Each side shell of our therapy cart has an oblong grip with a metal rim, and this part is the grip's dark floor. It also locks the shell.

Datum: the grip's centre, with x along its length. The floor is bonded to the rim's rear face, a flat oblong ring, 138.8 x 42.8 mm outside and 128 x 32 inside. A frame post ends 2.1 mm behind that face, at x -37 on the centreline. An M5 button-head screw, head Ø9.5, goes through the floor into the post. The shell's position scatters by 0.5 mm.

Someone who lifts the shell by the grip may pull with 250 N, and the screw must stop it. The floor should look dark and bear disinfectant. One part has to serve both sides of the cart: 600 a year.

The gap of 2.1 mm takes a 2 mm sheet and a 0.1 bond line, so the floor rests against the post when the screw is tight. I choose smoked polycarbonate: it is dark right through, so a scratch doesn't show white paint or metal, and it is tough round a loaded hole. Disinfectant is its weak spot: alcohol wipes don't harm it, but alkaline and amine ones can crack it round the screw and so free the shell. The cart's manual must therefore allow alcohol wipes only.

It is routed from sheet, hole and all, with no mould or die. A laser would scorch the edge and leave it in tension, ready to crack when it is wiped. The outline is an oblong of 138 x 42 mm. That keeps it 0.4 inside the rim's edge and leaves a 5 mm bonding land all round.

The hole at x -37 is Ø6.6. An M5 screw has 0.8 mm of play in it to each side, which covers the shell's scatter, and the Ø9.5 head overlaps by about 1.4 when centred. At 250 N the screw bears on the hole with 250 / (5 x 2) = 25 MPa, which polycarbonate carries.

The hole lies on the centreline, so the sheet turns over for the other side.

The model, in build123d:

```python
"""Grip window."""

from build123d import *

GRIP_SIZE = (150, 54)
CLEAR = {2: 2.4, 2.5: 2.9, 3: 3.4, 4: 4.5, 5: 5.5, 6: 6.6, 8: 9}
GRIP_RIM = 5
GRIP_WINDOW = 2


def grip_slot(less):
    """The grip's outline, drawn in by so much all round."""
    with BuildSketch() as slot:
        SlotOverall(GRIP_SIZE[0] - 2 * less, GRIP_SIZE[1] - 2 * less)
    return slot.sketch


GRIP_LOCK = -37  # along the grip: a black screw in its dark floor locks the side shell to the frame


def grip_window_outline():
    with BuildSketch() as flat:
        add(grip_slot(GRIP_RIM + 1))
        with Locations((GRIP_LOCK, 0)):
            Circle(CLEAR[6] / 2, mode=Mode.SUBTRACT)
    return flat.sketch


with BuildPart() as window:
    extrude(grip_window_outline(), amount=GRIP_WINDOW)

result = window.part
```
